This beam is the left side of a benchtop robot's base; we need 400 a year. Measure x inward from its outer face, y back from its front end, z up from its underside.

- Console and rear panel close the ends, 542 apart: M4 from below at x 36, y 10; M4 at x 18, z 20 and 105.
- Feet, M8: x 54, y 53 and 489, up to 410 N each.
- Tray on z 6: M4 at x 73, y 31, 271, 511.
- Three cross members on z 72.6, y 57, 244, 431: M5 at x 56, 8 either side; 5 mm dowel at x 47.
- Deck on z 122: M3 at x 32, y 41, 271, 501.
- Gantry column outside: M6 at y 453 and 525, z 20 and 105; 5 mm dowels at z 78.
- Cable grommet, 25 mm hole: y 497, z 53.
- M4 earth screw: x 45, y 334, through the tray's support.

Tray, cross members and deck each want a ledge at a fixed height, and the column wants nuts in the outer face. All of that is one constant section, so I extrude it in 6063-T6 and only cut, drill, ream and tap it.

The section is a box 24 wide and 122 high with 3 mm side walls. The ledges are 6, 6 and 5 thick, enough to tap M5, M4 and M3 straight through. A foot stands 30 inboard of the box: 410 N x 30 mm on 55 mm of the 6 mm ledge gives 37 MPa, which 6063-T6 bears easily.

Two slots, 13 wide behind a 6.4 mouth, hold the column's M6 nuts. The 8 mm webs behind them take the rear panel's threads. A third 8 mm web at z 78 gives the column's dowels 11.5 mm of depth, which a 3 mm wall could not.

The model, in FreeCAD:

```python
"""Left side member, placed as in the robot: outer face at x = -350, front end at y = 56, underside at z = 40; +X runs inward, +Y back, +Z up.

It is drawn as the right side member, then mirrored.
"""

import FreeCAD as App
import Part
from FreeCAD import Vector
import math

UP = Vector(0, 0, 1)
DOWN = Vector(0, 0, -1)
RIGHT = Vector(1, 0, 0)
BACK = Vector(0, 1, 0)
SHEET = 1.9
CLEARANCE = {3: 3.4, 4: 4.5, 5: 5.5, 6: 6.6, 8: 9}
PITCH = {3: 0.5, 4: 0.7, 5: 0.8, 6: 1, 8: 1.25}
DOWEL_SEAT = {3: 2.98, 5: 4.98, 8: 7.98}  # reamed tight for m6 pins
PIN_D = 5
PIN_LENGTH = 16
PIN_PROUD = 6
PIN_SLIP = 5.02


def pm(half, middle=0):
    return middle - half, middle + half


def grid(xs, ys, zs):
    xs, ys, zs = (v if isinstance(v, (tuple, list)) else (v,) for v in (xs, ys, zs))
    return [Vector(x, y, z) for x in xs for y in ys for z in zs]


def row(count, pitch, middle=0):
    return [middle + (k - (count - 1) / 2) * pitch for k in range(count)]


BASE_HALF, BASE_Z, FRAME_TOP = 350, 40, 162
SIDE_Y = (56, 598)
SIDE_MID = sum(SIDE_Y) / 2
SIDE_BOX, SIDE_WALL, LEDGE = 24, 3, 6
SLOT_Z, SLOT_MOUTH, SLOT_ROOM, SLOT_DEPTH = (60, 145), 6.4, 13, 11
FOOT_X = 296
FOOT_Y = pm(218, SIDE_MID)
CROSS_Y = row(3, 187, 300)
CROSS_HALF = 309
CROSS_H = 25.4
CROSS_TOP = 138
TRAY_HALF = 286
TRAY_Z = BASE_Z + LEDGE
STUD_D = 4
TRAY_FIX = grid(277, row(3, 240, SIDE_MID), TRAY_Z)
CROSS_FIX = grid(294, [y + k for y in CROSS_Y for k in pm(8)], CROSS_TOP - CROSS_H)
CROSS_PINS = grid(CROSS_HALF - 6, CROSS_Y, CROSS_TOP - CROSS_H)
REAR_FIX = grid(BASE_HALF - 18, SIDE_Y[1], SLOT_Z)
CONSOLE_FIX = grid(314, 66, BASE_Z)
DECK_Y = row(3, 230, SIDE_MID)
DECK_SIDE_FIX = grid(318, DECK_Y, FRAME_TOP)
COLUMN_Y = 545
COLUMN_PINS = grid(BASE_HALF, pm(36, COLUMN_Y), 118)
CABLE_Y = 553
SIDE_CABLE_Z = 93
SIDE_HOLE = 25
EARTH = Vector(-305, 390, TRAY_Z)


def bar(xs, zs):
    """A rectangle of the section, run over the member's whole length."""
    return Part.makeBox(xs[1] - xs[0], SIDE_Y[1] - SIDE_Y[0], zs[1] - zs[0], Vector(xs[0], SIDE_Y[0], zs[0]))


def holes(points, way, d, depth):
    return [Part.makeCylinder(d / 2, depth, p, way) for p in points]


def tapped(points, way, size, through=0, length=0, grip=0):
    """The joint's tapped holes: through a wall of that thickness, or blind and three pitches past the screw's tip."""
    depth = through or math.ceil(length - grip + 3 * PITCH[size])
    return holes(points, -way, size, depth)


def pin_seats(points, way, proud=PIN_PROUD):
    """Tight holes for dowels that stand out that way."""
    return holes(points, -way, DOWEL_SEAT[PIN_D], PIN_LENGTH - proud + 1.5)


def side_profile():
    outer, inner = BASE_HALF, BASE_HALF - SIDE_BOX
    room = bar((inner + SIDE_WALL, outer - SIDE_WALL), (BASE_Z + 4, FRAME_TOP - 4))
    room = room.makeFillet(1, [e for e in room.Edges if e.BoundBox.YLength > 1])
    profile = bar((inner, outer), (BASE_Z, FRAME_TOP)).cut(room)
    for z in SLOT_Z:
        profile = profile.fuse([
            bar((outer - SLOT_DEPTH - SIDE_WALL, outer), pm(SLOT_ROOM / 2 + SIDE_WALL, z)),
            bar((inner, outer), pm(4, z)),
        ])
        profile = profile.cut(bar((outer - SLOT_DEPTH, outer - SIDE_WALL), pm(SLOT_ROOM / 2, z)))
        profile = profile.cut(bar((outer - SIDE_WALL, outer), pm(SLOT_MOUTH / 2, z)))
    profile = profile.fuse([
        bar((inner, outer), pm(4, COLUMN_PINS[0].z)),  # web for the column's dowels
        bar((TRAY_HALF - 16, inner), (BASE_Z, TRAY_Z)),  # ledges for tray, cross members and deck
        bar((CROSS_HALF - 22, inner), (CROSS_TOP - CROSS_H - LEDGE, CROSS_TOP - CROSS_H)),
        bar((CROSS_HALF + 1, inner), (FRAME_TOP - 5, FRAME_TOP)),
    ])
    return profile.removeSplitter()


def side_member():
    cuts = holes(TRAY_FIX, DOWN, CLEARANCE[4], LEDGE)
    cuts += tapped(CROSS_FIX, UP, 5, LEDGE)
    cuts += tapped(DECK_SIDE_FIX, UP, 3, 5)
    cuts += tapped(REAR_FIX, BACK, 4, length=12, grip=SHEET)
    cuts += tapped(CONSOLE_FIX, DOWN, 4, LEDGE)
    cuts += holes(grid(FOOT_X, FOOT_Y, BASE_Z), UP, CLEARANCE[8], LEDGE)
    cuts += holes(CROSS_PINS, DOWN, PIN_SLIP, LEDGE)
    cuts += pin_seats(COLUMN_PINS, RIGHT)
    return side_profile().cut(cuts)


side = side_member().mirror(Vector(0, 0, 0), RIGHT)
cuts = holes([Vector(-BASE_HALF, CABLE_Y, SIDE_CABLE_Z)], RIGHT, SIDE_HOLE, SIDE_BOX)  # cable way
cuts += holes([EARTH], DOWN, CLEARANCE[STUD_D], LEDGE)

result = side.cut(cuts)
Part.show(result)
```
